- A one-way stop in a test head hinge. A steel nose lifts it and passes one way; on its return the nose must be blocked.
- Datum: pivot axis, and the pawl's middle line at rest.
- Pivot shaft: 30 mm, turning with the pawl, with an 8 mm key at 90° to the line on the lifting side.
- Nose: 24.9 mm round. When blocked, its near face is 103 mm from the pivot, adjustable 8 mm either way, and its centre lies 2 mm off the line, away from the lifting side.
- Contact is by an M12 × 40 hexagon screw, class 10.9, with a 7.5 mm head and a 6 mm lock nut.
- A fixed 10 mm pin, 45 mm from the pivot and 42° to the lifting side, must end the swing at rest and at 20° of lift.
- Room along the pivot: 29 mm, between a fixed plate and a turning gear.
- Load: 40 kN parallel to the line, through the nose's centre. It falls back by its own weight.
- 60 a year.

The load passes the pivot at 2 mm, on the side that presses the tail onto its pin, so the pawl works as a short strut with 80 N m of bending. A 24 × 20 mm body is enough: round the M12 hole, 40,000 / (480 − 113) = 109 MPa, and bending adds 80,000 / 1,835 = 44 MPa. That makes 153 MPa in C45, which yields at about 300. The screw is the weakest link: 40,000 / 84.3 = 474 MPa and 80,000 / 109 = 734 MPa of bending pass the 940 MPa at which class 10.9 yields, though only at its edge. It holds, since fully yielded it could take 130 N m beside the load, but it must be replaced once it has taken the full 40 kN. The 20 mm thickness leaves 4.5 mm to the plate and to the gear.

The body ends 80 mm from the pivot. The screw then stands out 15.5 mm with 24.5 mm in the thread. Set 8 mm further out, it still has 16.5 mm, and the 35 mm deep thread lets it go in as far.

A 12 mm wide tail forks with the body round the fixed pin. The tail meets the pin at rest and the body meets it at 20°, so one pin ends the swing both ways. The outline is laser cut, then the eye is bored and broached for the key.

The model, in build123d:

```python
"""Dock pawl. From its pivot, with its screw along x."""

import math
from collections import namedtuple
from build123d import *

LEFT = (-1, 0, 0)
UP = (0, 0, 1)
DOWN = (0, 0, -1)
PITCH = {3: 0.5, 4: 0.7, 5: 0.8, 6: 1, 8: 1.25, 10: 1.5, 12: 1.75, 16: 2, 20: 2.5}  # ISO 261 coarse
TAP_DRILL = {3: 2.5, 4: 3.3, 5: 4.2, 6: 5, 8: 6.8, 10: 8.5, 12: 10.2, 16: 14, 20: 17.5}
LEAD_IN = 0.5
DOWEL = 10
DOWEL_M6 = 0.01
Key = namedtuple("Key", "w h length sunk proud")  # DIN 6885 A: sunk in the shaft, proud is the hub's groove
Bore = namedtuple("Bore", "at way d depth kind through head pitch")
Via = namedtuple("Via", "u v")  # a point that an outline's arc passes through


def bores(points, way, d, depth, kind="drill", through=True, head=None, pitch=None):
    """Holes from these points along way. kind: cut (by the laser), drill, tap or ream. head: a counterbore (d, depth) or countersink (d, None)."""
    return [Bore(tuple(p), way, d, depth, kind, through, head, pitch or (PITCH[d] if kind == "tap" else None)) for p in points]


def polar(radius, angle):
    return radius * math.cos(math.radians(angle)), radius * math.sin(math.radians(angle))


SKIN = 1.5
PAWL_LIFT = 20
PAWL_T = 20
PAWL_W = 24
PAWL_LENGTH = 80
PAWL_EYE_R = 26
PAWL_BORE = 30
PAWL_KEY = Key(8, 7, 18, 4, 3.3)
PAWL_KEY_TURN = 90
PAWL_TAIL = (52, 12)
PAWL_THROAT_R = 7
PAWL_PIN_R = 45
BODY_TO_PIN, PIN_TO_TAIL = (math.degrees(math.asin((w + DOWEL + DOWEL_M6) / 2 / PAWL_PIN_R)) for w in (PAWL_W, PAWL_TAIL[1]))
PAWL_HOLES = bores([(PAWL_LENGTH, 0, PAWL_T / 2)], LEFT, 12, 35, "tap", False)
STANDING = (Align.CENTER, Align.CENTER, Align.MIN)


def outline(plane, points):
    """A closed sketch through (u, v), (u, v, corner radius) and Via points."""
    path, n = [], len(points)
    for k, p in enumerate(points):
        if isinstance(p, Via) or len(p) == 2:
            path.append(p)
            continue
        corner = Vector(p[:2])
        a, b = ((Vector(tuple(q[:2])) - corner).normalized() for q in (points[k - 1], points[(k + 1) % n]))
        half = math.acos(a.dot(b)) / 2
        tangent, rise = p[2] / math.tan(half), p[2] / math.sin(half) - p[2]
        first, crown, last = corner + a * tangent, corner + (a + b).normalized() * rise, corner + b * tangent
        path += [(first.X, first.Y), Via(crown.X, crown.Y), (last.X, last.Y)]
    with BuildSketch(plane) as sketch:
        with BuildLine():
            for k, p in enumerate(path):
                q = path[(k + 1) % len(path)]
                if isinstance(q, Via):
                    ThreePointArc(p, tuple(q), path[(k + 2) % len(path)])
                elif not isinstance(p, Via) and math.dist(p, q) > 1e-6:
                    Line(p, q)
        make_face()
    return sketch.sketch


def rectangle(u0, u1, v0, v1, r=None):
    return [(u, v, r) if r else (u, v) for u, v in ((u0, v0), (u1, v0), (u1, v1), (u0, v1))]


def level(z):
    return Plane.XY.offset(z)


def core_of(hole):
    """A tapped or reamed hole's drill, and how deep its full diameter goes."""
    if hole.kind == "tap":
        core = TAP_DRILL[hole.d] if hole.pitch == PITCH[hole.d] else hole.d - hole.pitch
        return core, hole.depth + (0 if hole.through else 3 * hole.pitch)
    return round(hole.d - 0.2, 1) if hole.kind == "ream" else hole.d, hole.depth


def cut_holes(holes):
    """Cuts a table of holes from the part that is being built. Blind tapped holes end in the drill's point."""
    tools = []
    for hole in holes:
        r, over = hole.d / 2, 2 if hole.depth > 4 * SKIN else 0.5
        section = [(r, -0.5), (r, hole.depth + over * (hole.through and hole.kind == "tap"))]
        if hole.head:
            head_r, sunk = hole.head[0] / 2, hole.head[1]
            section = [(head_r, -0.5), (head_r, sunk or 0), (r, sunk or head_r - r), section[1]]
        tip = section[-1][1]
        if hole.kind == "tap" and not hole.through:
            core, depth = core_of(hole)
            section += [(core / 2, hole.depth), (core / 2, depth)]
            tip = depth + core / 2 / math.tan(math.radians(59))
        face = Face(Wire.make_polygon([(u, 0, v) for u, v in [(0, -0.5), *section, (0, tip)]]))
        tools.append(Plane(hole.at, z_dir=hole.way).location * Solid.revolve(face, 360, Axis.Z))
    if tools:
        add(tools, mode=Mode.SUBTRACT)


def cut_seat(at, way, d, depth):
    """A bored seat with its lead-in."""
    with Locations(Plane(at, z_dir=way)):
        Cylinder(d / 2, depth, align=STANDING, mode=Mode.SUBTRACT)
        Cone(d / 2 + LEAD_IN, d / 2, LEAD_IN, align=STANDING, mode=Mode.SUBTRACT)


def cut_keyway(bore, key, length, turns=(0,)):
    """The broached grooves of a hub, turned by these angles from +x."""
    for turn in turns:
        extrude(outline(Plane.XY.rotated((0, 0, turn)), rectangle(0, bore / 2 + key.proud, -key.w / 2, key.w / 2)), length, dir=UP, mode=Mode.SUBTRACT)


def slab(plane, points, t, mode=Mode.ADD):
    """Extrudes an outline by t: toward +x from a side plane, +y from a front plane, +z from a level one."""
    extrude(outline(plane, points), t, dir=tuple(abs(v) for v in plane.z_dir), mode=mode)


half, (tail, tail_w), tail_angle = PAWL_W / 2, PAWL_TAIL, BODY_TO_PIN + PAWL_LIFT + PIN_TO_TAIL
on_tail = lambda along, across: tuple(a + b for a, b in zip(polar(along, tail_angle), polar(across, tail_angle + 90)))
throat = on_tail((half - on_tail(0, -tail_w / 2)[1]) / math.sin(math.radians(tail_angle)), -tail_w / 2)
with BuildPart() as piece:
    slab(level(0), [(math.sqrt(PAWL_EYE_R**2 - half**2), -half), (PAWL_LENGTH, -half, 2), (PAWL_LENGTH, half, 2), (*throat, PAWL_THROAT_R),
                    (*on_tail(tail, -tail_w / 2), 4), (*on_tail(tail, tail_w / 2), 4), on_tail(math.sqrt(PAWL_EYE_R**2 - tail_w**2 / 4), tail_w / 2),
                    Via(-PAWL_EYE_R, 0)], PAWL_T)
    cut_seat((0, 0, PAWL_T), DOWN, PAWL_BORE, PAWL_T)
    cut_keyway(PAWL_BORE, PAWL_KEY, PAWL_T, [PAWL_KEY_TURN])
    cut_holes(PAWL_HOLES)

result = piece.part
```
